- Holds the lift motor on top of a column's upright plate and serves as the lift's upper stop.
- Datum: lift screw axis, at the shelf's underside; y runs to the rear.
- Upright: 12.7 mm thick, front face at y 14. Its top edge carries the shelf and has M6 threads at x ±38 and ±58, y 20.35.
- Motor above: 57 mm square, pilot 38.1 x 1.6 mm, M5 x 16 screws on a 47.14 mm square through a 5 mm flange.
- Carriage plate from below: 111 mm wide, y -26.7 to -14. It strikes the underside at the end of travel.
- An M8 x 1 sensor at x 52, y -19.7 looks down at that plate.
- Load: the screw pushes the motor up with 1000 N.
- Room: side walls at x ±80.8, front panel at y -31.2.
- Indoors, 10 to 30 °C; yearly need 300.

When the lift presses down, its screw pushes the motor up and tries to peel this shelf off the upright. The shelf pivots on the upright's rear edge, 26.7 mm behind the screw axis and only 6.35 mm behind the fixing screws. Each of the four screws therefore carries 1000 x 26.7 / 6.35 / 4 = 1050 N, which is why they are M6. They stand at x ±38 and ±58, beside the motor, where a key reaches them.

The plate is milled from 12.7 mm aluminium 6061-T6 and anodised. That thickness gives the M5 motor screws 11 mm of thread, so no nuts are needed below. A 38.3 mm bore centres the motor's pilot and lets the lift screw through.

At 61 mm deep the shelf reaches 3.8 mm past the front of the carriage plate that strikes it, and stays 0.7 mm behind the front panel. The width of 134 mm leaves 5.7 mm of metal outside the outer screw holes. The 8 mm hole is threaded M8 x 1 for the sensor, and a single nut on top locks it.

The part in CadQuery (millimetres):

```python
"""Motor shelf."""

import cadquery as cq

PLATE = 12.7
CLEARANCE = {3: 3.4, 4: 4.5, 5: 5.5, 6: 6.6}
SIDES = (-1, 1)
SADDLE_Y, LIFT_GUIDE_H = 78, 28
UPRIGHT_Y = SADDLE_Y + PLATE + LIFT_GUIDE_H
SCREW_Y = UPRIGHT_Y - LIFT_GUIDE_H / 2
NEMA23_HOLES = 47.14
NEMA23_PILOT = 38.1
LIFT_SENSOR = (52, SADDLE_Y + 7)

SHELF_SCREWS = [(s * x, UPRIGHT_Y + PLATE / 2 - SCREW_Y) for s in SIDES for x in (38, 58)]

shelf = (
    cq.Workplane("XY")
    .box(134, 61, PLATE, centered=(True, True, False))
    .edges("|Z")
    .fillet(3)
    .faces(">Z")
    .workplane(origin=(0, 0, PLATE))
    .hole(NEMA23_PILOT + 0.2)
    # M8 x 1 thread for the sensor
    .pushPoints([(LIFT_SENSOR[0], LIFT_SENSOR[1] - SCREW_Y)])
    .hole(8)
    .pushPoints(SHELF_SCREWS)
    .hole(CLEARANCE[6])
    # M5 threads for the motor screws
    .rarray(NEMA23_HOLES, NEMA23_HOLES, 2, 2)
    .hole(5)
)

result = shelf
```
